The part carries the magnets of an outrunner motor and closes their magnetic circuit on the outside. Heights are measured down from the shoulder of the aluminium bell cap that it hangs from.

Below that shoulder the cap has an unbroken band, 75.58 mm across to js6 and 2.3 mm high. The cap is 79 mm across outside. The magnets are bonded in: a ring of 75.4 mm outside, 71 mm inside and 12 mm long, from 2.7 to 14.7 mm. The edge of the motor's pod begins at 15.7 mm and stands still.

The joint with the cap must pass 2.2 N·m at −20 °C, without screws or keys, and the motor turns at up to 4,300 rpm in rain. Four motors on each of 1,000 aircraft make 4,000 a year.

The magnetic circuit asks for steel, so this is a ring of S235, turned from tube and painted outside against rust.

Cold is the hard case, because the aluminium band shrinks away from the steel. A bore of 75.50 mm to JS6 gives 0.08 mm of interference. Tolerances can take 0.019 mm and 40 K of cooling takes 0.035 mm, so 0.026 mm remains. On 2 mm of contact that is about 1 MPa, which grips to about 2.7 N·m at a friction of 0.15. The need is 2.2 N·m, so both diameters must be held.

The same bore takes the magnets, with room for adhesive. The outside is 79 mm, flush with the cap, which leaves a wall of 1.75 mm. The length of 14.7 mm covers the magnets to their lower edge and stays 1 mm clear of the pod. A 0.3 mm chamfer at the top of the bore leads the band in.

CAD program (FreeCAD, mm):

```python
"""Rotor ring. z points up along the motor's axis, and the cap's shoulder lies at z = 42."""

import FreeCAD as App
import Part
from FreeCAD import Vector

BELL_D = 79
RING_BORE = 75.5
RING_Z = 27.3
RING_TOP = 42


def turned(*outline):
    """A solid of revolution from points (radius, place along the axis)."""
    points = [Vector(r, 0, z) for r, z in outline]
    profile = Part.Face(Part.makePolygon(points + points[:1]))
    return profile.revolve(Vector(0, 0, 0), Vector(0, 0, 1), 360)


r, bore = BELL_D / 2, RING_BORE / 2
part = turned((bore, RING_Z), (r - 0.3, RING_Z), (r, RING_Z + 0.3), (r, RING_TOP - 0.3), (r - 0.3, RING_TOP), (bore + 0.3, RING_TOP), (bore, RING_TOP - 0.3))

result = part
Part.show(result)
```
